A forklift's fixed mast has two uprights, each a web between a front and a rear flange. The moving mast's foot rollers run between the flanges. Sizes in mm, y from the truck's centre plane, z from the mast's foot.

- Web: y 315 to 330, from z 0 to 1,767.
- Above it, up to z 1,893, a separate head piece fills y 280 to 330.
- Brackets and top plates attach in the plane y 345, over the full height.
- Roller: 89.6 in diameter, y 282 to 313, of which 26.5 is flat. Its centre travels from z 20 to 1,499.
- Roller force up to 25 kN, many times an hour.
- The same piece must serve front and rear, left and right: 480 a year.

Contact pressure decides the material. With 25 kN on 26.5 mm of roller, it is 0.418 x √(25,000 x 206,000 / (26.5 x 44.8)) = about 870 MPa. S355 begins to yield near 600, so the rollers would groove it. Wear steel of 450 HB stays well within its limit.

A rolled section does not come in that hardness, so the flange is a separate strip cut from 20 mm plate. The roller's middle overhangs the web by 17.5 mm. If 50 mm of length shares the bending, the stress in a strip of 15 mm, the web's thickness, would be 25,000 x 17.5 x 6 / (50 x 15²) = 233 MPa. The plate would bear that easily, but the weld along the web would not bear it for long. In fatigue class 80 it would last 2,000,000 x (80 / 233)³ = about 81,000 such loads, which at 20 an hour is some 4,000 hours, too short for a forklift. At 20 mm the stress is 131 MPa, and the weld lasts about 450,000 loads, or some 22,500 hours. The extra 5 mm lies on the side away from the roller. In front the strip clears the moving mast's flange by 2 mm. Behind, the designers of the parts that meet its rear face are asked to make them 5 mm shorter. There it would also clear the heads of the lift cylinders by only 1 mm, so the mast's designer is asked to set these 3 mm further back, which leaves 3 mm.

The strip runs from y 280, 2 mm beyond the roller's edge, to y 345, where brackets meet it. Above z 1,767 it narrows to the outer 15 mm, which makes room for the head piece and still reaches the top plate. It has no holes, so turned over it fits every corner.

The model, in CadQuery:

```python
"""Outer flange. Drawn in (y, z), with z from the floor: the mast's foot is at 110. The foot roller runs inside the web; the head piece stands in the notch."""

import cadquery as cq

UPRIGHT = (120, 50, 15)  # depth, flange, wall
FLANGE_T = 20  # at the wall's 15 the roller would soon tire the weld; the extra 5 lies on the side away from the roller
MAST_Z = 110
OUTER_TOP = 2003
OUTER_Y = 330
INNER_X = 142
MAST_Y = 345
TOP_ROLLER = (INNER_X + 60, 1940)
UPRIGHT_HEAD = 2 * (OUTER_TOP - TOP_ROLLER[1])

inside, head = OUTER_Y - UPRIGHT[1], OUTER_TOP - UPRIGHT_HEAD

result = (
    cq.Workplane("XY")
    .polyline([(inside, MAST_Z), (MAST_Y, MAST_Z), (MAST_Y, OUTER_TOP), (OUTER_Y, OUTER_TOP), (OUTER_Y, head), (inside, head)])
    .close()
    .extrude(FLANGE_T)
)
```
